This is the bottom enclosure of a heated bench station that weighs about 36 kg when full; 300 are needed a year. Measure x from the middle, y back from the deck's front edge and z up from the bench: four feet with M8 studs and 38 mm steel plates stand at x ±280, y 30 and 515, with their tops at z 20, and a pillar stands over each and carries the deck. The deck's underside is at z 113.5 and its skirt, inside faces at x ±309.5 and y 1.5 and 543.5, reaches down to z 100; a drawer tunnel, 128.8 wide and 46.4 high inside, stands on the floor from y 10 back, a drawer front 143 x 52 closes it from z 20 up, and warm air from the wells above needs openings near the rear.

The part has to enclose, not carry: each pillar stands over a foot, so the weight passes straight through a clamped floor. That allows 1.5 mm steel, laser cut, folded to a tray and powder coated.

- The tray is 610 x 535 mm outside. That leaves 4.5 mm to the deck's skirt at the sides and 3.5 mm at front and rear, so it slips in without scraping paint.
- The walls rise 93.5 mm to meet the deck's underside. The skirt overlaps them by 13.5 mm and sheds spills outside.
- Four 9 mm holes take the M8 studs.
- The drawer's opening is 128.8 x 47.9 mm. It is cut 5 mm into the floor, past the bend, so no curved lip stands in the drawer's way. The drawer front laps it by 7 mm at each side and 4 mm above.
- Sixteen slots of 60 x 4 mm near the rear let air through.

CAD program (CadQuery, mm):

```python
"""Base."""

import cadquery as cq

T = 1.5
FOOT_H, FOOT_X, FOOT_YS = 20, 280, (30, 515)
BASE_W, BASE_INSET = 610, 5
DECK_D = 545
DECK_Z = 115
UNDER_DECK = DECK_Z - T
DRAWER_T = 1.2
DRAWER_W = 124
DRAWER_H = 40
DRAWER_PLAY = 1.2
RUNNER_T = 4
GUIDE_X, GUIDE_H = DRAWER_W / 2 + DRAWER_T + DRAWER_PLAY, RUNNER_T + DRAWER_T + DRAWER_H + DRAWER_PLAY


def folded(plane, span, high):
    """The section of a folded sheet."""
    x = span / 2
    return (
        cq.Workplane(plane)
        .moveTo(-x, high)
        .lineTo(-x, 2 * T)
        .tangentArcPoint((2 * T, -2 * T))
        .lineTo(x - 2 * T, 0)
        .tangentArcPoint((2 * T, 2 * T))
        .lineTo(x, high)
        .lineTo(x - T, high)
        .lineTo(x - T, 2 * T)
        .tangentArcPoint((-T, -T))
        .lineTo(-x + 2 * T, T)
        .tangentArcPoint((-T, T))
        .lineTo(-x + T, high)
        .close()
    )


def tray(wide, deep, high):
    """Four walls folded up from a floor, closing at the corners."""
    walls = cq.Workplane("XY").workplane(offset=2 * T)
    return (
        folded("XZ", wide, high).extrude(deep / 2 - 2 * T, both=True)
        .union(folded("YZ", deep, high).extrude(wide / 2 - 2 * T, both=True))
        .union(walls.rarray(1, deep - T, 1, 2).rect(wide, T).extrude(high - 2 * T))
        .union(walls.rarray(wide - T, 1, 2, 1).rect(T, deep - 2 * T - 0.4).extrude(high - 2 * T))
    )


base = tray(BASE_W, DECK_D - 2 * BASE_INSET, UNDER_DECK - FOOT_H).translate((0, DECK_D / 2, FOOT_H))
base = base.cut(
    cq.Workplane("XY", origin=(0, BASE_INSET, FOOT_H))
    .box(2 * GUIDE_X, 10, T + GUIDE_H, centered=(True, True, False))
)
base = base.cut(
    cq.Workplane("XY", origin=(0, 0, FOOT_H))
    .pushPoints([(x, y) for x in (-FOOT_X, FOOT_X) for y in FOOT_YS])
    .circle(4.5)
    .extrude(T)
)
# vents
base = base.cut(
    cq.Workplane("XY", origin=(0, 430, FOOT_H))
    .rarray(15, 1, 16, 1)
    .slot2D(60, 4, 90)
    .extrude(T)
)

result = base
```
